- One layer of the 23 mm stator stack in a two-phase stepper motor of 1.8° a step; it carries the coils' flux.
- Datum: the motor's axis.
- Rotor: 25.9 mm across, 50 teeth with tips 0.62 mm wide; air gap 0.05 mm a side.
- End caps: 26.008 mm spigots centre in the bore; corner lips on the front one, of 50.2 mm bore, pass outside; caps are 42.3 mm square.
- Four M3 screws pass through on a 31 mm square.
- Eight coils, alternately of phase A and B, each about 3.6 mm long along its pole and 2.5 mm deep. Insulation takes 0.88 mm from each slot wall, and a winding nozzle needs 1.8 mm between coils.
- Flux alternates at up to 500 Hz; holding torque of the whole motor is 0.35 N m.
- Layers must hold together before the screws go in. The front layer of each stack is a separate end sheet, pierced where this one has dimples: it takes the last pegs, 0.25 mm high, so none stands against the front cap.
- 22.5 million a year.

Eight poles at 45° stand 6.25 rotor pitches apart, so neighbours are a quarter pitch off, and that gives the 1.8° step. Each pole has six teeth at 7.0° against the rotor's 7.2°. They never all line up at once, which softens the detent.

Six tips of 0.62 mm make 3.72 mm of tooth, so a 4.2 mm stem is not the narrow place. The yoke, 1.85 mm, carries half of that flux each way. Shoes are 1.7 mm deep at the stem and slope to their tips, which leaves more slot for wire.

At this number only a progressive die will do, in 0.5 mm M400-50A. Eight half-sheared dimples, 1.5 mm across and 0.25 mm deep, have pegs 0.02 mm larger than the pits and lock the layers. The 26 mm bore is honed in the finished stack, since stamped edges alone would not hold a 0.05 mm gap. Screw holes are 3.4 mm, so the spigots and not the screws do the centring.

The part in build123d (millimetres):

```python
"""Stator lamination."""

import math
from build123d import *

FRAME = 42
HOLE_SQUARE = 31
SHEET = 0.5
STACK_CORNER_D, STACK_EDGE_R = 50, 2
BORE_D = 26
POLES, POLE_TEETH, STATOR_PITCH = 8, 6, 7
TOOTH_W = 0.62
STATOR_GROOVE = 0.6
GROOVE_FLOOR_W, PUNCH_R = 0.66, 0.25
STEM_W, SLOT_FLOOR, SHOE_BACK, SHOE_TIP_R = 4.2, 19.15, 14.7, 14.2
SCREW_HOLE_D = 3.4
DIMPLE_D, DIMPLE_H, DIMPLE_GRIP = 1.5, 0.25, 0.02  # half-sheared interlocks
STATOR_DIMPLE = (18.6, 11.3)
POLE_ANGLE = 360 / POLES
SCREW_PLACES = [(x * HOLE_SQUARE / 2, y * HOLE_SQUARE / 2) for x, y in ((1, 1), (-1, 1), (-1, -1), (1, -1))]
ON_FLOOR = (Align.CENTER, Align.CENTER, Align.MIN)


def tan(angle):
    return math.tan(math.radians(angle))


def polar(r, angle):
    return r * math.cos(math.radians(angle)), r * math.sin(math.radians(angle))


def turned(corners, angle):
    """Corners (x, y) or (x, y, radius), turned about the axis."""
    c, s = polar(1, angle)
    return [(x * c - y * s, x * s + y * c, *rest) for x, y, *rest in corners]


def both_sides(half):
    """Corners, and their mirror image across x in the opposite order."""
    return half + [(x, -y, *rest) for x, y, *rest in reversed(half) if abs(y) > 1e-9]


def rounded(corners, closed):
    """Lines and tangent arcs through corners, each a point and a radius."""
    spans = []
    for k, (point, radius) in enumerate(corners):
        if not radius:
            spans.append((point, None, point))
            continue
        back, on = (corners[k - 1][0] - point).normalized(), (corners[(k + 1) % len(corners)][0] - point).normalized()
        half = math.radians(back.get_angle(on)) / 2
        reach = radius / math.tan(half)
        spans.append((point + back * reach, point + (back + on).normalized() * (radius / math.sin(half) - radius), point + on * reach))
    edges = []
    for k, (start, middle, end) in enumerate(spans):
        if middle is not None:
            edges.append(Edge.make_three_point_arc(start, middle, end))
        if closed or k < len(spans) - 1:
            edges.append(Edge.make_line(end, spans[(k + 1) % len(spans)][0]))
    return Wire(edges)


def outline(corners):
    """A face that looks up, within corners (x, y) or (x, y, radius)."""
    area = sum(a[0] * b[1] - b[0] * a[1] for a, b in zip(corners, corners[1:] + corners[:1]))
    return Face(rounded([(Vector(x, y), sum(radius)) for x, y, *radius in corners[::1 if area > 0 else -1]], closed=True))


SHOE_ANGLE = (POLE_TEETH - 1) / 2 * STATOR_PITCH + math.degrees(TOOTH_W / BORE_D)
STATOR_GROOVE_ANGLES = [p * POLE_ANGLE + (k - (POLE_TEETH - 2) / 2) * STATOR_PITCH for p in range(POLES) for k in range(POLE_TEETH - 1)]
SLOT_ANGLES = [(p + 0.5) * POLE_ANGLE for p in range(POLES)]
STATOR_DIMPLE_PLACES = [place for k in range(4) for place in turned(both_sides([STATOR_DIMPLE]), 90 * k)]


def slot_wall(inset=0, radius=0):
    """Corners of a winding slot that lies along x, from one shoe's tip to the next, moved in by inset."""
    tip, root = Vector(polar(SHOE_TIP_R, SHOE_ANGLE)), Vector(SHOE_BACK, STEM_W / 2)
    along = (tip - root).normalized()
    tip += Vector(along.Y, -along.X) * inset
    side, floor = STEM_W / 2 + inset, SLOT_FLOOR - inset
    half = [(tip.X, tip.Y, 0), (tip.X + (side - tip.Y) * along.X / along.Y, side, radius), (floor, side, radius), (floor, floor * tan(POLE_ANGLE / 2), 2 * radius)]
    return both_sides(turned(half, -POLE_ANGLE / 2))


def slot_corners():
    """The slot with its mouth, which opens into the bore."""
    x, y = polar(BORE_D / 2 - 1, SHOE_ANGLE - POLE_ANGLE / 2)
    return [(x, y, PUNCH_R), *[(u, v, r or PUNCH_R) for u, v, r in slot_wall(0, 0.3)], (x, -y, PUNCH_R)]


def groove_corners(d, pitch, depth, over):
    """A groove between two teeth, on x at the diameter d; it runs out by over, and a negative depth goes inward."""
    x, y = polar(d / 2, pitch / 2 - math.degrees(TOOTH_W / d))
    floor, out = d / 2 + depth, over / abs(depth)
    return both_sides([(x + (x - floor) * out, y + (y - GROOVE_FLOOR_W / 2) * out, 0), (floor, GROOVE_FLOOR_W / 2, PUNCH_R)])


def stator_outline():
    with BuildSketch() as sketch:
        Rectangle(FRAME, FRAME)
        Circle(STACK_CORNER_D / 2, mode=Mode.INTERSECT)
        fillet(sketch.vertices(), STACK_EDGE_R)
        Circle(BORE_D / 2, mode=Mode.SUBTRACT)
        add([outline(turned(slot_corners(), angle)) for angle in SLOT_ANGLES], mode=Mode.SUBTRACT)
        add([outline(turned(groove_corners(BORE_D, STATOR_PITCH, STATOR_GROOVE, 0.2), angle)) for angle in STATOR_GROOVE_ANGLES], mode=Mode.SUBTRACT)
        with Locations(*SCREW_PLACES):
            Circle(SCREW_HOLE_D / 2, mode=Mode.SUBTRACT)
    return sketch.sketch


sketch = stator_outline()
dimples = STATOR_DIMPLE_PLACES
end = False

with BuildPart() as sheet:
    extrude(sketch, SHEET)
    with Locations(*dimples):
        Cylinder(DIMPLE_D / 2, SHEET if end else DIMPLE_H, align=ON_FLOOR, mode=Mode.SUBTRACT)
    if not end:
        with Locations(*[(x, y, SHEET) for x, y in dimples]):
            Cylinder((DIMPLE_D + DIMPLE_GRIP) / 2, DIMPLE_H, align=ON_FLOOR)

result = sheet.part
```
